- Wheel centre for a toy crawler's soft 95 mm tyre. The user changes the whole wheel, never the tyre alone.
- Datum: middle of the wheel's width, on its axis; z outward; mm.
- Hub: male hexagon, 8 across flats, from z = -14 to -4, with an M4 thread beyond it to z = 6.5. On the rear axle the hexagon ends at z = -7.2, and a fixed steel M4 nut, 7 across flats, fills the rest to -4. The wheel nut is 7 across flats and 5 high, tightened from outside.
- Around the hub, a fixed lug on the axle reaches a 13.4 radius and z = -10.4. The wheel must turn clear of it.
- Tyre: two beads, 51.4 inside and 35 over both. Each has four notches, 2.4 wide, out to a 27.5 radius.
- An ABS trim ring, 56.5 across, closes the outer side at z = 17.5. Its spigot is 48.8 across and 2.8 long.
- Loads: 0.34 N m drive torque; 115 N at the tread in a wall hit.
- 200,000 a year.

The trim ring is ABS, so I mould the rim in ABS too, and solvent can then join the two. That decides how the tyre goes on. The rim has a fixed flange only on its inner side, the beads slide over the open outer end, and the ring shuts them in.

The barrel is 52.6 mm across at the flange and 52 at the open end, so the beads are stretched by 0.6 to 1.2 mm. Four ribs, 2.2 mm wide, fit the notches. At stall they share 0.34 / 0.027 = 13 N, so the tyre cannot creep.

The hub is a slim post, 14.4 mm across, in a hollow barrel. The fixed lug passes between them. The post holds a hexagon socket 10 mm deep, then a 3 mm web that the nut clamps, and an 11 mm well for the nut driver.

Eight pairs of spokes join post and barrel near the outer face. They deepen from 3.5 mm at the hub to about 8 at the barrel, which gives a dished look.

The part in CadQuery (millimetres):

```python
"""Rim."""

import math
import cadquery as cq

WALL = 1.8
DRAFT = 0.6
HUB_D = 14
HUB_HEX = 8
HUB_HEX_L = 10
HUB_WEB = 3
RIM_D, RIM_W, RIM_BORE, SPOKES = 52.4, 35, 49, 8
RING_D = 56.5
BEAD_KEYS, BEAD_KEY_H, BEAD_KEY_W = 4, 1.2, 2.2  # ribs on the rim drive the tyre through notches in its beads
BOTH = (-1, 1)


def lean(height, draft):
    """How far a drafted side moves in over a height."""
    return height * math.tan(math.radians(draft))


def turned(profile):
    """Revolves a profile of (radius, z) points about z."""
    return cq.Workplane("XZ").polyline(profile).close().revolve(360, (0, 0, 0), (0, 1, 0))


def hub_drive(z0, z1):
    """The hub's hexagon socket, the hole through its web, and the well for the M4 nut."""
    socket = (
        cq.Workplane("XY", origin=(0, 0, z0))
        .polygon(6, 2 * (HUB_HEX + 0.25) / math.sqrt(3))
        .extrude(HUB_HEX_L, taper=0.5)
    )
    mouth = HUB_HEX / 2 + 0.9
    floor = z0 + HUB_HEX_L + HUB_WEB
    bores = turned([
        (0, z0),
        (mouth, z0),
        (mouth - 0.8, z0 + 0.8),
        (4.3 / 2, z0 + 0.8),
        (4.3 / 2, floor),
        (11 / 2 - lean(z1 - floor, DRAFT), floor),
        (11 / 2, z1),
        (0, z1),
    ])
    return socket.union(bores)


half, bore, hub = RIM_W / 2, RIM_BORE, -14
r = bore / 2
outer = (RIM_D + 0.2) / 2
inner = (bore + 0.3) / 2

rim = turned([
    (inner, -half - WALL),
    (RING_D / 2, -half - WALL),
    (RING_D / 2, -half),
    (outer, -half),
    (outer - lean(RIM_W, 0.5), half),
    (r + 0.3, half),
    (r, half - 0.3),
    (r, half - 3),
    (r - 0.5, half - 3.1),
    (r - 0.7, 6),
    (inner - lean(6 + half + WALL, 0.5), 6),
])

key_in, key_out = RIM_BORE / 2 + 0.4, RIM_D / 2 + BEAD_KEY_H
bead_keys = (
    cq.Workplane("XY", origin=(0, 0, -half))
    .polarArray((key_in + key_out) / 2, 0, 360, BEAD_KEYS)
    .rect(key_out - key_in, BEAD_KEY_W)
    .extrude(RIM_W, taper=0.5)
)
rim = rim.union(bead_keys)

spoke_in, spoke_out = 8, bore / 2 + 0.5
spoke = (
    cq.Workplane("XY", origin=(0, 0, 6))
    .pushPoints([((spoke_in + spoke_out) / 2, side * 2.1) for side in BOTH])
    .rect(spoke_out - spoke_in, 1.6)
    .extrude(half - 3.2 - 6, taper=DRAFT)
)
for k in range(SPOKES):
    rim = rim.union(spoke.rotate((0, 0, 0), (0, 0, 1), 360 / SPOKES * k))
rim = rim.cut(turned([(0, 9.5), (11, 9.5), (bore / 2 - 1.5, half - 3.2), (0, half)]))  # the spokes are dished

hub_r = (HUB_D + 0.4) / 2
rim = rim.union(turned([
    (0, hub),
    (hub_r - lean(6 - hub, 0.5), hub),
    (hub_r, 6),
    (23 / 2, 6),
    (23 / 2 - lean(3.5, 2), 9.5),
    (0, 9.5),
]))
rim = rim.cut(hub_drive(hub, 9.5))

result = rim
```
